We need the outlet stub of a turbomolecular pump, 1,500 a year. It joins the pump's base to the user's KF25 backing line and carries gas at a few mbar.

Datum is the flat on the base, distances outward along the outlet's axis.
- Base: M16x1 hole in a recess 25.5 mm wide and 1.5 mm deep, with a 20 x 2 mm O-ring lying in it.
- A hollow M16 screw, head 20 mm across and 5.5 mm high, draws the stub on. Its thread reaches 27 mm below the head; the base has 18.5 mm of thread, from the floor of the recess to 20 mm below the flat.
- User's side, to ISO 2861: 40 mm outside, 26.2 mm recess, 15° clamping back. The head must not stand out of the face.
- The pump's collar stands 3 mm proud of the flat, from 17.5 mm above the axis. A clamp ring has to go on behind the flange.

The stub has standard sizes at one end and the base's recess at the other; its length is mine. At 15 mm the clamping back starts 10.4 mm from the flat, so 7.4 mm stays free between the pump's collar and the flange for the clamp ring.

The screw head sits on a shoulder 9 mm out and ends at 14.5 mm, half a millimetre inside the face. Its well is 20.2 mm wide. The 16.5 mm bore lets the M16 thread through.

A land 1.3 mm high enters the recess and forms the inner wall of the O-ring's groove. It stops 0.2 mm short of the floor, so the stub's face lands on the flat and the O-ring is squeezed from 2 to 1.5 mm.

It is turned from 6061 bar, which needs no coating in vacuum. The 28 mm tube leaves almost 4 mm of wall round the screw head.

CAD program (CadQuery, mm):

```python
"""Foreline flange."""

from math import radians, tan
import cadquery as cq

FINE_EDGE = 0.3
GLAND_H = 1.5
KF_D, KF_RECESS, KF_RECESS_H, KF_RIM, KF_TAPER, KF_TUBE, KF_L = 40, 26.2, 2.5, 3, 15, 28, 15
KF_SEAL = 20
KF_SEAT = 9
KF_BORE = 16.5
HOLLOW_HEAD = 20
LAND_H = GLAND_H - 0.2  # the land inside a face seal


def section(*corners):
    """Half section of a turned piece. A corner is (diameter, z)."""
    return cq.Workplane("XZ").polyline([(d / 2, z) for d, z in corners]).close()


back = KF_L - KF_RIM - (KF_D - KF_TUBE) / 2 * tan(radians(KF_TAPER))
floor, well = KF_L - KF_RECESS_H, HOLLOW_HEAD + 0.2
result = (
    section(
        (KF_BORE, -LAND_H), (KF_SEAL, -LAND_H), (KF_SEAL, 0), (KF_TUBE, 0), (KF_TUBE, back), (KF_D, KF_L - KF_RIM),
        (KF_D, KF_L), (KF_RECESS, KF_L), (KF_RECESS, floor), (well, floor), (well, KF_SEAT),
        (KF_BORE, KF_SEAT))
    .revolve(360, (0, 0, 0), (0, 1, 0))
    .faces(">Z").edges().chamfer(FINE_EDGE)
)
```
